A thumb rests on this cap to steer a toy aircraft from its remote. There are two sticks, hence 200,000 caps a year.

It goes on top of the stick's ABS neck, which is 6 mm across and has a bore 8.8 mm deep, 3.4 mm wide over its upper 5 mm, save for a chamfer that opens the mouth to 4 mm over the first 0.4 mm. Take the neck's top as datum. The stick pivots 22 mm below it and swings 25° every way. The housing's rim round the stick lies 6.8 mm below the datum, with an outer radius of 11.8 mm, and the cap mustn't touch it at full swing.

Steering takes about 1 N, often with damp thumbs. Because a loose cap could be swallowed, it must stay on under a 50 N pull.

Since the cap may never come off, I cement it. ABS on an ABS neck bonds with solvent, and it injection moulds cheaply. A peg of 3.26 mm, 4 mm long, leaves 0.14 mm on the diameter for cement. About 3.2 mm of it bonds, so 50 N gives 50/(π × 3.26 × 3.2) = 1.5 MPa of shear.

The cap is 15.5 mm across, enough for a child's thumb, and 3 mm thick. Its underside rises 1 mm toward the edge. At 25° it passes about 3 mm above the housing's rim.

For grip without rubber, the top is dished inside a raised rim, with a ring of twelve pips about 0.35 mm high. The pips end below the rim, so they hold the thumb without digging in. The parting runs along the widest line, where the edge is rounded.

The part in CadQuery (millimetres):

```python
"""Stick cap. Solvent-cemented into the stick's neck, so that no small part comes off."""

import cadquery as cq

NECK_D = 6
CAP_D = 15.5
CAP_T = 3
CAP_PEG_D = 3.4
CAP_PIPS, CAP_PIP_R, CAP_PIP_D = 12, 3.9, 0.9
CEMENT_PLAY = 0.14


def rounded_outline(corners):
    """A face through corners (u, v, radius)."""
    points = [c[:2] for c in corners]
    outline = cq.Sketch().polygon(points + points[:1])
    for u, v, radius in corners:
        if radius:
            outline = outline.reset().vertices(cq.selectors.NearestToPointSelector((u, v, 0))).fillet(radius)
    return outline.reset()


radius, peg = CAP_D / 2, (CAP_PEG_D - CEMENT_PLAY) / 2
cap = (
    cq.Workplane("XZ")
    .placeSketch(rounded_outline([(0, -4, 0), (peg - 0.3, -4, 0), (peg, -3.6, 0), (peg, 0, 0), (NECK_D / 2 + 0.6, 0, 0), (radius, 1, 0.7), (radius - 0.1, CAP_T, 0.9),
                                  (radius - 2, CAP_T, 0), (radius - 2.5, CAP_T - 0.7, 0), (0.9, CAP_T - 1, 0), (0.6, CAP_T - 1.3, 0), (0, CAP_T - 1.3, 0)]))
    .revolve(360, (0, 0, 0), (0, 1, 0))
)

# pips for the thumb
pip = cq.Solid.makeCone(CAP_PIP_D / 2 + 0.1, CAP_PIP_D / 4, 0.55)
pips = (
    cq.Workplane("XY", origin=(0, 0, CAP_T - 1))
    .polarArray(CAP_PIP_R, 0, 360, CAP_PIPS)
    .eachpoint(lambda loc: pip.moved(loc))
)

result = cap.union(pips)
```
